- This link limits both ends of a palm lever's stroke on a surgical hand instrument.
- Rear end: turns on a 2 mm pin in the lever, in a recess 3.2 mm wide with 3.6 mm of room behind the pin's centre.
- Front end: runs on a fixed 2 mm pin in the handle, through a slot 3.2 mm wide and open at both ends.
- Distance between the pins: 40.9 mm with the lever at rest, 25.2 mm at full squeeze.
- Seen from the lever, the fixed pin lies 10.4° below straight forward at rest, and 3.7° below at full squeeze.
- Loads: 16 N of pull at rest; up to 110 N of push at full squeeze.
- It is washed and steamed at 134 °C with the instrument.
- 1,500 a year.

The distance between the pins changes by almost 16 mm, so the link has a slot whose two ends are the stops. Its walls are 2.25 mm wide.

The front limb is cranked 20° down. With a straight slot the link would turn 6.6° on its lever pin in every stroke; with the crank it turns only about 1°, which spares that pivot.

Load is no problem: 110 N on the 13.8 mm² left beside the slits is 8 MPa, and the crank adds about 7 MPa of bending. Wear is, so the link is 420 stainless, hardened. It is 3 mm thick, which leaves 0.2 mm of play in the handles' slots. Slot and pivot hole are 2.1 mm wide for the 2 mm pins.

It is laser cut and then milled: slot, slits and hole are sunk from one side and opened by facing the other. The two slits in the rear limb are 1 mm wide, to suit an end mill.

The model, in CadQuery:

```python
"""Handle link."""

from math import cos, radians, sin, tan
import cadquery as cq

PIN_D = 2
LINK_T, LINK_W = 3, 6.6
LINK_KNEE, LINK_CRANK, LINK_KNEE_R = 20, -20, 10
LINK_SLOT_FROM, LINK_SLOT_W, SLIT_TO, SLIT_Y = 5.5, 2.1, 14.5, 1.6
LINK_SLOT_TO, SLIT_FROM = 21.5, 3.5  # the ends inside grip and lever
SLIT_W = 1


def polar(length, angle):
    return cq.Vector(length * cos(radians(angle)), length * sin(radians(angle)))


KNEE = cq.Vector(LINK_KNEE, 0)


def link_outline():
    half = LINK_W / 2
    outer, inner = LINK_KNEE_R + half, LINK_KNEE_R - half
    bend_x = LINK_KNEE - LINK_KNEE_R * tan(radians(-LINK_CRANK / 2))
    center = cq.Vector(bend_x, -LINK_KNEE_R)
    end = KNEE + polar(LINK_SLOT_TO, LINK_CRANK)
    across = 90 + LINK_CRANK
    middle = 90 + LINK_CRANK / 2
    end_top = end + polar(half, across)
    end_bottom = end - polar(half, across)
    bend_bottom = center + polar(inner, across)
    return (
        cq.Workplane("XY", origin=(0, 0, -LINK_T / 2))
        .moveTo(0, half)
        .lineTo(bend_x, half)
        .threePointArc(center + polar(outer, middle), center + polar(outer, across))
        .lineTo(end_top.x, end_top.y)
        .threePointArc(end + polar(half, LINK_CRANK), end_bottom)
        .lineTo(bend_bottom.x, bend_bottom.y)
        .threePointArc(center + polar(inner, middle), (bend_x, -half))
        .lineTo(0, -half)
        .threePointArc((-half, 0), (0, half))
        .close()
    )


slot_middle = KNEE + polar((LINK_SLOT_FROM + LINK_SLOT_TO) / 2, LINK_CRANK)

link = (
    link_outline()
    .extrude(LINK_T)
    # Its ends touch the follower pin at the ends of the stroke.
    .moveTo(slot_middle.x, slot_middle.y)
    .slot2D(LINK_SLOT_TO - LINK_SLOT_FROM + PIN_D, LINK_SLOT_W, LINK_CRANK)
    .cutBlind(LINK_T)
    .pushPoints([((SLIT_FROM + SLIT_TO) / 2, side * SLIT_Y) for side in (1, -1)])
    .slot2D(SLIT_TO - SLIT_FROM + SLIT_W, SLIT_W)
    .cutBlind(LINK_T)
    .moveTo(0, 0)
    .circle(LINK_SLOT_W / 2)
    .cutBlind(LINK_T)
)

result = link
```
